Round the swing axis of a robot, a well in the cast frame holds a motor and an oil filler, and its rear part needs a cover against dirt and dropped tools. Its flat rim, which may be tapped M6 anywhere, lies between radii of 214 and 238 mm from the axis; upright walls stand 172 mm to each side, and a cable bracket rises out of the well with its back 34 mm behind the axis. A crank can sweep down close above the cover's middle, so no fastener may stand within 75 mm of the centre line; a hand may lean on the front edge with 100 N, and 300 are needed a year.

A flat sheet is the lowest shape possible under the crank. Its rear edge is an arc of 237 mm radius on the rim, its sides stop 4 mm from the walls, and its straight front edge lies 45 mm behind the axis, 11 mm clear of the cable bracket.

Only the rim can carry it, so the front hangs free by up to 169 mm. In 4 mm mild steel, 100 N on that edge bends it by about 0.4 mm.

Four M6 screws sit on a radius of 227 mm, at 22° and 40° to each side of the rear. The inner pair is 85 mm from the centre line, and its 10 mm heads stay 80 mm clear.

The sheet is laser-cut. It is too long for the shop's tumbler, so its edges are broken on the mill before painting.

CAD program (OpenSCAD, mm):

```openscad
// Well cover.

$fn = 96;

CLEAR_6 = 6.6;
SHEET = 4;
NECK_D = 476;
WELL_D = 444;
CHEEK_IN = 172;

eps = 0.1;

SHELF_SCREWS = [140, 158, 202, 220];  // none in the middle, where the crank comes down while its buffer gives

module plan() {
    offset(r = 6) offset(delta = -6)
        intersection() {
            circle(r = NECK_D / 2 - 1, $fn = 720);
            translate([-NECK_D, -CHEEK_IN + 4])
                square([NECK_D - 45, 2 * (CHEEK_IN - 4)]);
        }
}

module cover() {
    difference() {
        linear_extrude(SHEET) plan();
        for (a = SHELF_SCREWS)
            rotate([0, 0, a])
                translate([(NECK_D + WELL_D) / 4 - 6 / 2, 0, -eps])
                    cylinder(d = CLEAR_6, h = SHEET + 2 * eps);
    }
}

cover();
```
